Give the capacitive probe something to read. The probe, 12 mm across, looks up at the centre line of a moving platform, but a piezo column lies in between. Your part hangs from the platform and carries a flat, conducting face below the column.

Datum: centre of the platform's lower face, Z up, column along X.
- Platform: 17-4PH steel, two M2 threads 4.7 deep at (0, ±16).
- Column: 15 wide, underside at Z -5.65. It can come 0.4 mm closer to your part when the platform is pulled up.
- Face for the probe: Z -7.85, with nothing below it.
- Bay around the part: 16 along X, 40 along Y, corners R3.5.

It carries only its own weight, at up to 10 Hz. Warmth from 5 to 50 °C must not bow it. 150 a year.

Between the column and the probe face there are 2.2 mm. A web of 1.5 mm leaves 0.7, which still clears the column when it comes 0.4 closer. The channel above the web is 25 mm wide, 5 mm clear of the column on each side, and open at both ends for a plain milling cut.

The two feet are 7 mm wide. Counterbores from below sink the screw heads, so nothing stands past the probe face, and leave 4.2 mm under them. An M2x8 then enters the platform by 3.8 mm. The counterbores stay outside the probe's 12 mm.

17-4PH matches the platform, so warmth doesn't bow the bridge between its screws. The part is milled, aged, and ground on feet and probe face to make them parallel. The outline is 14 x 39 with R3 corners; square ones would hit the bay's radii.

CAD program (OpenSCAD, mm):

```openscad
// Sensor target. Hangs from the platform and passes under the column; the probe reads its underside.
// The part is drawn with its probe face at Z 0; the brief's datum, the platform's lower face, is at Z 7.85 here.

$fn = 96;
eps = 0.01;

AXIS_Z = 15.7;  // middle of the piezo column; the heights named _Z count from the underside of the whole stage
MID_GAP = 1.3;
CLEARANCE_2 = 2.4;
COUNTERBORE_2 = 4.2;
LEDGE_Z = 7;
TARGET_HOLES = [[0, -16], [0, 16]];
TARGET_L = 14;
TARGET_W = 39;
TARGET_SPAN = 25;
TARGET_WEB = 1.5;
TARGET_GRIP = 4.2;
PROBE_GAP = 1.5;
TARGET_Z = LEDGE_Z + PROBE_GAP;
BOSS_Z = AXIS_Z + MID_GAP / 2;
TARGET_H = BOSS_Z - TARGET_Z;
PLATE_R = 3;

module rounded_rectangle(l, w, r) {
    offset(r = r)
        square([l - 2 * r, w - 2 * r], center = true);
}

// Clearance hole through the target, counterbored from the underside
module counterbore_hole() {
    translate([0, 0, -eps]) {
        cylinder(d = CLEARANCE_2, h = TARGET_H + 2 * eps);
        cylinder(d = COUNTERBORE_2, h = TARGET_H - TARGET_GRIP + eps);
    }
}

module target() {
    difference() {
        linear_extrude(height = TARGET_H)
            rounded_rectangle(TARGET_L, TARGET_W, PLATE_R);

        translate([-TARGET_L / 2 - eps, -TARGET_SPAN / 2, TARGET_WEB])
            cube([TARGET_L + 2 * eps, TARGET_SPAN, TARGET_H]);

        for (p = TARGET_HOLES)
            translate(p)
                counterbore_hole();
    }
}

target();
```
